- Job: hold up a front corner of the equipment deck in a hospital robot's base.
- Below: a 6 mm steel shelf, its top 83 mm above the floor, with a 6.6 mm hole countersunk from beneath for an M6 screw. The screw reaches 14 mm above the shelf.
- Above: a 3 mm steel deck, its underside 170 mm above the floor, with a 6.6 mm hole on the same axis. An M6 stud comes 14 mm down through it and joins the next support above.
- Load: about 250 N along the axis, from the weight above and an 80 N push on the robot's handle.
- The fitter must be able to stop it turning while either thread is tightened.
- Indoors, now and then damp.
- 100 a year.

The two faces lie 170 - 83 = 87 mm apart, so that is the length. What remains is the section. I take 19 mm hexagon aluminium bar: a spanner holds it while the screws go in, which a round bar wouldn't allow without milled flats.

Stress decides nothing. At a tapped end about 285 mm² is left, and 250 / 285 is under 1 MPa. The width serves as a broad, square foot and leaves 6.5 mm of wall round the M6 thread.

Each end is tapped 18 mm deep, 4 mm more than the screw uses, and drilled to 22 mm for the tap's run-out. About 40 mm stays solid between the holes. Sawing and two tapped holes are the whole job, and a tumble takes off the burrs. Bare aluminium is enough indoors.

CAD program (CadQuery, mm):

```python
"""Front pillar. It stands on the shelf at z = 0, which lies 83 above the floor."""

import math
import cadquery as cq

BRIDGE_Z = 77
BRIDGE_T = 6
BRIDGE_TOP = BRIDGE_Z + BRIDGE_T
PILLAR_AF, PILLAR_THREAD, PILLAR_DRILL = 19, 18, 22
DECK_Z = 170
PITCH = {3: 0.5, 4: 0.7, 5: 0.8, 6: 1, 8: 1.25, 10: 1.5}
DRILL_POINT = 118


def turned(*points):
    """A solid of revolution about z, from (radius, z) corners."""
    return cq.Workplane("XZ").polyline(points).close().revolve(360, (0, 0, 0), (0, 1, 0))


def point_length(d):
    return d / 2 / math.tan(math.radians(DRILL_POINT / 2))


def blind_hole(d, depth, drill, drill_depth):
    """A tapped or reamed hole down from z = 0, with the drill's run-out and point."""
    return turned((0, 0), (d / 2, 0), (d / 2, -depth), (drill / 2, -depth), (drill / 2, -drill_depth), (0, -drill_depth - point_length(drill)))


def tapped(size, depth, drill_depth):
    return blind_hole(size, depth, size - PITCH[size], drill_depth)


length = DECK_Z - BRIDGE_TOP
hole = tapped(6, PILLAR_THREAD, PILLAR_DRILL)

result = (
    cq.Workplane("XY")
    .polygon(6, PILLAR_AF / math.cos(math.radians(30)))
    .extrude(length)
    .cut(hole.translate((0, 0, length)))
    .cut(hole.mirror("XY"))
)
```
